Two gear axles in a hand-turned toy already run in the box's rear wall, but that wall alone lets them tilt. A second support is needed in front of it.

Datum: midway between the axles, X across, Z up.

- Axles at X ±14, Z 0. Their journals here are 6.3 mm in diameter and turn at up to 120 rpm.
- A 9 mm hub shoulder on each gear may touch the support's front face.
- Two spacer ribs, 2.5 mm thick, stand on the rear wall at X ±24. Each offers a tongue 8 mm high and 2.5 mm long, centred at Z 0.
- Room: X ±45, Z from -27 to +27.
- Load: up to about 100 N across one axle when the handle is forced.
- Pressed together by a child, without glue or alignment tools.
- 20,000 a year.

The support has to put two bearings exactly 28 apart and line them up with holes in another sheet. Cutting both bearings and both rib mortises in one laser pass does this with no later reaming or adjustment. The material is 2.5 mm plywood.

The axle holes are 6.5, giving the 6.3 journals 0.2 of play. Bare wood is enough as a bearing: 100 N over 6.3 × 2.5 is about 6 MPa, and only when the handle is forced.

The ribs' mortises stand at ±24, outside the axles, with 5.5 of wood between hole and mortise. Their ends bow inward to grip each 8 mm tongue by 0.1 at both ends.

The outline is 60 by 20. That leaves 4.75 beyond each mortise and 6.75 above and below each axle hole. The corners are rounded to 5.

The model, in OpenSCAD:

```openscad
// Doubler, drawn lying flat: Y here is the datum's Z (up), and Z runs through the sheet.

$fn = 96;

NOMINAL_PLY = 2.5;  // model maker's basswood plywood; the moulds of the gears and their axles are cut for this thickness
PLY_OVER = 0;  // set to each batch as measured, -0.15 to 0.15; only the plywood pieces follow it
PLY = NOMINAL_PLY + PLY_OVER;
TAB_GRIP = 0.2;  // the tab crushes the crest of each bowed mortise end by half of this
MORTISE_BOW = 0.35;
DOUBLER = [60, 20];
DOUBLER_CORNER = 5;
RIB_PITCH = 48;
RIB_TAB = 8;
FRONT_BEARING = 6.5;
MODULE = 1;
TEETH = 28;
GEAR_X = MODULE * TEETH / 2;

// The opening for a tab that lies along x. Its ends bow inward, and the tab crushes them.
module mortise(tab) {
    tight = (tab - TAB_GRIP) / 2;
    r = (pow(PLY / 2, 2) + pow(MORTISE_BOW, 2)) / (2 * MORTISE_BOW);
    half_angle = asin(PLY / 2 / r);
    steps = 16;
    bow = [
        for (i = [0 : steps])
            let (a = half_angle * (2 * i / steps - 1))
            [tight + r * (1 - cos(a)), r * sin(a)]
    ];
    polygon(concat(bow, [for (p = bow) -p]));
}

// Two axle holes and the mortises of the ribs, which keep doubler and rear panel in line.
module bearing_cuts(bearing) {
    for (side = [-1, 1]) {
        translate([side * GEAR_X, 0])
            circle(d = bearing);
        translate([side * RIB_PITCH / 2, 0])
            rotate(90)
                mortise(RIB_TAB);
    }
}

// Carries both axles close behind the gears and sets their centre distance
module doubler() {
    linear_extrude(height = PLY)
        difference() {
            offset(r = DOUBLER_CORNER)
                square([DOUBLER[0] - 2 * DOUBLER_CORNER, DOUBLER[1] - 2 * DOUBLER_CORNER], center = true);
            bearing_cuts(FRONT_BEARING);
        }
}

doubler();
```
